Fore end of an oil-filled propeller motor, which hangs on this part behind a vehicle's tail frame. Six a year.

Datum: the plane where four posts end; positive is aft.

- Posts: Ø30, on Ø196, M10 threads, square to each other.
- Motor can: fore face at +20, Ø174 outside, Ø152 bore; six M5 threads on Ø163.
- Shaft: fore bearing 6204 (Ø47 × 14), from +16 to +30, concentric with the can.
- Oil compensator: M16 × 1.5, 12 long, on the axis; its Ø80 body begins 14 mm ahead of its seat. Oil must reach the motor.
- Connectors facing forward: M24 and M20, threads 20 long, bodies Ø30 and Ø25.
- Motor leads, three power cores of Ø7 side by side and one sensor lead of Ø5, are plugged in before closing; their slack must fit inside. Windings begin at +40.
- Two zinc buttons, M5.
- Loads: 480 N thrust, 40 N m torque.
- Seawater outside; oil 0.5 bar above it.

The bearing must run true to the can, so the bearing seat and the Ø152 spigot are turned in one chucking. An O-ring on the spigot seals it. With only half a bar across the walls, space for the leads sets the shape more than pressure does.

A Ø228 flange, 20 mm thick, bolts to the posts and the can. Ahead of it stands a Ø152 drum, 35 mm long. A well between Ø60 and Ø140 is milled into it from behind, and the leads' slack coils there round the bearing's boss. The drum's outer wall stays 6 mm thick.

Its end wall is 20 mm, enough for the connectors' threads. They sit 56 mm off the axis, just clear of the compensator's body. The M16 thread opens through the centre into the bearing seat, so oil flows straight in.

6061-T6 is light, machines cleanly and can be anodised. The zinc buttons screw into the flange, between the posts. Their seats and threads are masked for anodising, because zinc protects the part only through bare metal.

The part in CadQuery (millimetres):

```python
"""Thruster cover. The motor's leads are plugged in while it stands off the can, and their slack coils in the well round the bearing."""

import cadquery as cq

PORT_M = 20
POWER_M = 24
POST_PCD = 196
COVER_D = 228
COVER_T = 20
COVER_BORE = 152
THRUSTER_SPIGOT = 10
THRUSTER_PORT_R = 56
COVER_FORE, WELL_D, WELL_BOSS_D = -35, 140, 60
WELL_FLOOR = COVER_FORE + COVER_T
COVER_BUTTON_PCD = 196
CAN_PCD = 163
SHAFT_Z = (16, 333)
PITCH = {3: 0.5, 5: 0.8, 6: 1, 8: 1.25, 10: 1.5, 12: 1.5, 16: 1.5, 20: 1.5, 24: 1.5}  # from M12 the fine threads of connectors
CLEARANCE = {3: 3.4, 5: 5.5, 6: 6.6, 8: 9, 10: 11}
BEARINGS = {"6005": (25, 47, 12, 32), "6901": (12, 24, 6, 15.8), "6204": (20, 47, 14, 28.6), "7206": (30, 62, 16, 42)}
GLANDS = {2: (2.65, 1.55), 3: (4, 2.35)}  # O-ring cord: width and depth of its groove
SLIP = 0.05


def tap_drill(size):
    return round(size - PITCH[size] + 0.01, 1)


def tapped(places, size, depth, drilled=None):
    """A thread, in a core hole that runs three pitches deeper unless its depth is given."""
    thread = places.circle(size / 2).extrude(depth)
    core = places.circle(tap_drill(size) / 2).extrude(drilled or depth + 3 * PITCH[size])
    return thread.union(core)


COVER_SEAL_Z = COVER_T + THRUSTER_SPIGOT / 2
THRUSTER_PORTS = [(0, THRUSTER_PORT_R), (THRUSTER_PORT_R, 0)]


def cover_blank():
    top = COVER_T + THRUSTER_SPIGOT
    edge = 1
    fore_r = COVER_BORE / 2
    cover_r = COVER_D / 2
    spigot_r = (COVER_BORE - SLIP) / 2
    bearing_r = BEARINGS["6204"][1] / 2
    width, depth = GLANDS[3]
    root_r = COVER_BORE / 2 - depth
    return (
        cq.Workplane("XZ")
        .polyline([
            (0, COVER_FORE),
            (fore_r - edge, COVER_FORE),
            (fore_r, COVER_FORE + edge),
            (fore_r, 0),
            (cover_r - edge, 0),
            (cover_r, edge),
            (cover_r, COVER_T - edge),
            (cover_r - edge, COVER_T),
            (spigot_r, COVER_T),
            # The groove of an O-ring on a spigot, about its middle plane.
            (spigot_r, COVER_SEAL_Z - width / 2),
            (root_r, COVER_SEAL_Z - width / 2),
            (root_r, COVER_SEAL_Z + width / 2),
            (spigot_r, COVER_SEAL_Z + width / 2),
            (spigot_r, top - edge),
            (spigot_r - edge, top),
            (bearing_r + edge, top),
            (bearing_r, top - edge),
            (bearing_r, SHAFT_Z[0] - 1),
            (0, SHAFT_Z[0] - 1),
        ])
        .close()
        .revolve(360, (0, 0, 0), (0, 1, 0))
    )


well_floor = cq.Workplane("XY", origin=(0, 0, WELL_FLOOR))
flange = cq.Workplane("XY", origin=(0, 0, COVER_T))

cover = (
    cover_blank()
    .copyWorkplane(well_floor)
    .circle(WELL_D / 2)
    .circle(WELL_BOSS_D / 2)
    .cutBlind(COVER_T + THRUSTER_SPIGOT - WELL_FLOOR)
    .copyWorkplane(flange)
    .polarArray(POST_PCD / 2, 0, 360, 4)
    .hole(CLEARANCE[10], COVER_T)
    .copyWorkplane(flange)
    .polarArray(CAN_PCD / 2, 15, 360, 6)
    .hole(CLEARANCE[5], COVER_T)
)
for port, size in zip(THRUSTER_PORTS, (POWER_M, PORT_M)):
    cover = cover.copyWorkplane(well_floor).pushPoints([port]).hole(size)

shaft = cq.Workplane("XY", origin=(0, 0, COVER_FORE))
cover = cover.cut(tapped(shaft, 16, 15, SHAFT_Z[0] - COVER_FORE))

cover_buttons = cq.Workplane("XY").polarArray(COVER_BUTTON_PCD / 2, 45, 360, 2)
cover = cover.cut(tapped(cover_buttons, 5, 12))

result = cover
```
